A 4 kg duct robot needs 400 of these front wheels a year, each driving a rubber track, and it climbs better the more weight sits here. Measured outward from the hull's side, the belt covers 3 to 23 mm; its inner land runs at radius 33.3 mm, and its round teeth (radius 2.4 mm, 24 to a turn) fill 5.2 to 20.8 mm and need guiding on the inboard side. The wheel turns on two thin 30 × 37 × 4 mm bearings at 6 to 14 mm, clears a fixed flange of 50 mm diameter that ends at 2.5 mm, takes up to 1.8 N m from a flat bar at 17.8 to 21.8 mm with 4.3 mm slots at radius 24 mm, and carries a cap on its outer face at 21 mm, whose 58.5 mm spigot is 4.2 mm long and has a snap-in O-ring 2.2 mm behind that face.

Weight is welcome here, so the wheel is free-cutting steel: about 0.25 kg, against 0.09 kg in aluminium. It is turned, and then 24 gaps of 2.6 mm radius are milled from the outer face. They stop 2 mm short of the inner face, and the rim left there guides the belt with 0.2 mm of play.

The bearing bore is 37.02 mm. The outer rings are bonded in, since a press fit would squeeze such thin rings and take up their clearance. A 35 mm lip stops them inboard.

Two reamed holes at radius 24 mm take 4 mm drive pins. At 1.8 N m each pin carries 1.8 / (2 × 0.024) = 38 N.

The cap's seat is 58.6 mm in diameter, with a shallow detent of 58.9 mm for the O-ring. Under the tooth gaps this leaves 1.4 mm of wall, 1.25 mm at the detent and 1 mm at the chamfered mouth. Zinc plating protects the steel. A coat of 8 µm would take 0.016 mm off the bearing bore, nearly all of the 0.02 mm left for the bond, and as much off the pin holes, so these three bores are plugged while the wheel is plated.

The part in build123d (millimetres):

```python
"""Drive wheel."""

from build123d import *

LEAD_IN = 0.3
PRESS = 0.03
WHEEL_TEETH = 24
BELT_LAND_R = 33.3
GAP_R = 2.6  # the wheel's gap for a tooth
WHEEL_IN, WHEEL_OUT, WHEEL_RIM = 3, 21, 2
CAP_SEAT_D = 58.6
CAP_RING_AT = 2.2
CAP_DETENT = (58.9, 1.5)
WHEEL_RECESS, WHEEL_LIP_D = 16.5, 35
WHEEL_BEARING = (30, 37, 4)  # 6706
BEARING_AT = 6
WHEEL_BOND = 0.02
DRIVE_PIN_D = 4
DRIVE_PIN_R = 24
CUT = Mode.SUBTRACT


def outline(corners, plane=Plane.XY):
    """A closed sketch through corners (u, v) or (u, v, fillet radius)."""
    with BuildSketch(plane) as sketch:
        with BuildLine():
            Polyline([c[:2] for c in corners], close=True)
        make_face()
        for u, v, radius in (c for c in corners if len(c) == 3):
            fillet(sketch.vertices().sort_by_distance((u, v, 0))[0], radius)
    return sketch.sketch


def half_section(corners):
    """What a turned piece is revolved from: corners are (diameter, z)."""
    return outline([(d / 2, *rest) for d, *rest in corners], Plane.XZ)


def hole(d, depth):
    return Solid.make_cylinder(d / 2, depth, Plane.XY.offset(-depth))


def seat(d, depth):
    """A fitting bore with its lead-in."""
    return hole(d, depth).fuse(Solid.make_cone(d / 2, d / 2 + LEAD_IN, LEAD_IN, Plane.XY.offset(-LEAD_IN)))


def wheel_section():
    d, bore, c = 2 * BELT_LAND_R, WHEEL_BEARING[1] + WHEEL_BOND, LEAD_IN
    return [(WHEEL_LIP_D, WHEEL_IN), (d - 2 * c, WHEEL_IN), (d, WHEEL_IN + c), (d, WHEEL_OUT - c), (d - 2 * c, WHEEL_OUT), (CAP_SEAT_D + 0.8, WHEEL_OUT), (CAP_SEAT_D, WHEEL_OUT - 1),
            (CAP_SEAT_D, WHEEL_RECESS), (bore + 4 * c, WHEEL_RECESS), (bore, WHEEL_RECESS - 2 * c), (bore, BEARING_AT), (WHEEL_LIP_D, BEARING_AT)]


def toothed_wheel():
    """The turned wheel with its tooth gaps, still without the pin holes."""
    with BuildPart() as wheel:
        revolve(half_section(wheel_section()), Axis.Z)
        with Locations((0, 0, WHEEL_OUT - CAP_RING_AT)):
            Cylinder(CAP_DETENT[0] / 2, CAP_DETENT[1], mode=CUT)
        with Locations((0, 0, WHEEL_OUT)), PolarLocations(BELT_LAND_R, WHEEL_TEETH):
            add(hole(2 * GAP_R, WHEEL_OUT - WHEEL_IN - WHEEL_RIM), mode=CUT)
    return wheel.part


with BuildPart() as wheel:
    add(toothed_wheel())
    with Locations((0, 0, WHEEL_RECESS)), PolarLocations(DRIVE_PIN_R, 2):
        add(seat(DRIVE_PIN_D - PRESS, WHEEL_RECESS - WHEEL_IN), mode=CUT)

result = wheel.part
```
